In our gripper's aluminium head, each of two steel drive pins is put in through a hole from behind. Something must then shut that hole. There are two holes per gripper, so we need 120 a year.

Depths are from the head's rear face. The hole is 10 mm wide down to 16.5 mm, then 8.5 mm wide until it opens into the jaw's slot at 18.5 mm. The pin is 8 x 20 mm with 0.8 mm chamfers. It lies in line with the hole when the jaw is open, its near end nominally at 19 mm, and it can float 0.5 mm either way. Each time the jaw opens, the pin's end slides back across the hole's mouth and mustn't catch.

After assembly an M5 screw crosses the hole, from 6.5 to 11.5 mm deep. For service the part must come out backwards with ordinary tools. It carries almost no load.

The hole's step gives the part its seat. A head of 9.9 mm rests on the step at 16.5 mm, and a nose of 8.4 mm fills the narrow end. Both have 0.1 mm of play, so the part drops in by hand.

The head is 4.7 mm long and ends at 11.8 mm, 0.3 mm short of the crossing screw, which then keeps it in. The nose is 2.3 mm long and stands up to 0.3 mm into the slot. Its 0.5 mm chamfer meets the pin's own chamfer and pushes a drifted pin back instead of catching it.

An M4 thread runs right through, so once the crossing screw is out, an M4 screw at least 20 mm long draws the part out. Screwed in the full 7 mm, it leaves 13 mm to reach out of a hole 11.8 mm deep, so its head can be gripped; a short screw would sink out of reach. Brass C360 is turned, tapped and parted off from bar, won't rust fast in the hole, and is softer than the pin that rubs on it.

CAD program (build123d, mm):

```python
"""Pin keeper; origin on the hole's step, 16.5 deep, with z toward the gripper head's rear face."""

from math import radians, tan
from typing import NamedTuple
from build123d import *

TOP = (0, 0, 1)
HANGING = (Align.CENTER, Align.CENTER, Align.MAX)


class Holes(NamedTuple):
    """Equal holes that enter the face looking toward side. kind: drilled, tapped, reamed or bored."""

    side: tuple
    at: list
    d: float
    depth: float
    kind: str = "drilled"
    through: bool = False
    counterbore: tuple = (0, 0)
    onward: tuple = (0, 0)  # a smaller drilling that runs on: diameter, depth


G18 = 9.73
PITCH = {2: 0.4, 3: 0.5, 4: 0.7, 5: 0.8, 6: 1, 8: 1.25, 10: 1.5, G18: 0.907}
TAP_DRILL = {2: 1.6, 3: 2.5, 4: 3.3, 5: 4.2, 6: 5, 8: 6.8, 10: 8.5, G18: 8.8}
DRILL_POINT = 140
TAP_RUN_OUT = 1.6  # pitches drilled past a blind thread
REAM_STOCK, REAM_RUN_OUT = 0.2, 1
LEAD_IN, SMALL_LEAD_IN = 0.5, 0.3
KEEPER_HEAD, KEEPER_NOSE, KEEPER_PLAY = (10, 4.7), (8.5, 2.3), 0.1  # diameter, length; shuts the pin's way in, and a body screw stands behind it
KEEPER_THREAD = Holes(TOP, [(0, 0, KEEPER_HEAD[1])], 4, KEEPER_HEAD[1] + KEEPER_NOSE[1], "tapped", True)  # to draw it out


def pose(origin, axis=TOP, x=None):
    """The place at origin whose z runs along axis."""
    return Plane(origin, x_dir=x, z_dir=axis).location


def core_size(h):
    """Diameter and depth of the drilling that a hole starts from."""
    if h.kind == "tapped":
        return TAP_DRILL[h.d], h.depth + (0 if h.through else TAP_RUN_OUT * PITCH[h.d])
    if h.kind == "reamed":
        return round(h.d - REAM_STOCK, 1), h.depth + (0 if h.through else REAM_RUN_OUT)
    return h.d, h.depth


def point_length(d):
    return d / 2 / tan(radians(DRILL_POINT / 2))


def drilling(d, depth, pointed=True):
    Cylinder(d / 2, depth, align=HANGING, mode=Mode.SUBTRACT)
    if pointed:
        with Locations((0, 0, -depth)):
            Cone(0, d / 2, point_length(d), align=HANGING, mode=Mode.SUBTRACT)


def holes(*patterns):
    for h in patterns:
        with Locations(*[pose(p, h.side) for p in h.at]):
            drilling(*core_size(h), pointed=not h.through and h.kind != "bored")
            if h.kind in ("tapped", "reamed"):
                drilling(h.d, h.depth, pointed=False)
            if h.kind in ("reamed", "bored"):
                Cone(h.d / 2 - LEAD_IN, h.d / 2 + LEAD_IN, 2 * LEAD_IN, align=HANGING, mode=Mode.SUBTRACT)
            if h.counterbore[0]:
                drilling(*h.counterbore, pointed=False)
            if h.onward[0]:
                drilling(*h.onward)


def outline(corners):
    """A face from corners (u, v) or (u, v, radius)."""
    with BuildSketch() as sketch:
        Polygon(*[c[:2] for c in corners], align=None)
        for u, v, r in [c for c in corners if len(c) == 3]:
            fillet(sketch.vertices().sort_by_distance((u, v, 0))[0], r)
    return sketch.sketch


def turned(profile, mode=Mode.ADD):
    """Revolves a half section of (diameter, z) about z."""
    revolve(Plane.XZ * outline([(d / 2, z) for d, z in profile]), Axis.Z, mode=mode)


def chamfered(d, z0, z1, size=LEAD_IN):
    """Section of a diameter with a chamfer at each end; a negative size makes it a bore."""
    way = abs(size) if z1 > z0 else -abs(size)
    return [(d - 2 * size, z0), (d, z0 + way), (d, z1 - way), (d - 2 * size, z1)]


KEEPER_OUTSIDE = [*chamfered(KEEPER_NOSE[0] - KEEPER_PLAY, -KEEPER_NOSE[1], 0)[:2], (KEEPER_NOSE[0] - KEEPER_PLAY, 0), *chamfered(KEEPER_HEAD[0] - KEEPER_PLAY, 0, KEEPER_HEAD[1], SMALL_LEAD_IN)]

with BuildPart() as part:
    turned([(0, -KEEPER_NOSE[1]), *KEEPER_OUTSIDE, (0, KEEPER_HEAD[1])])
    holes(KEEPER_THREAD)

result = part.part
```
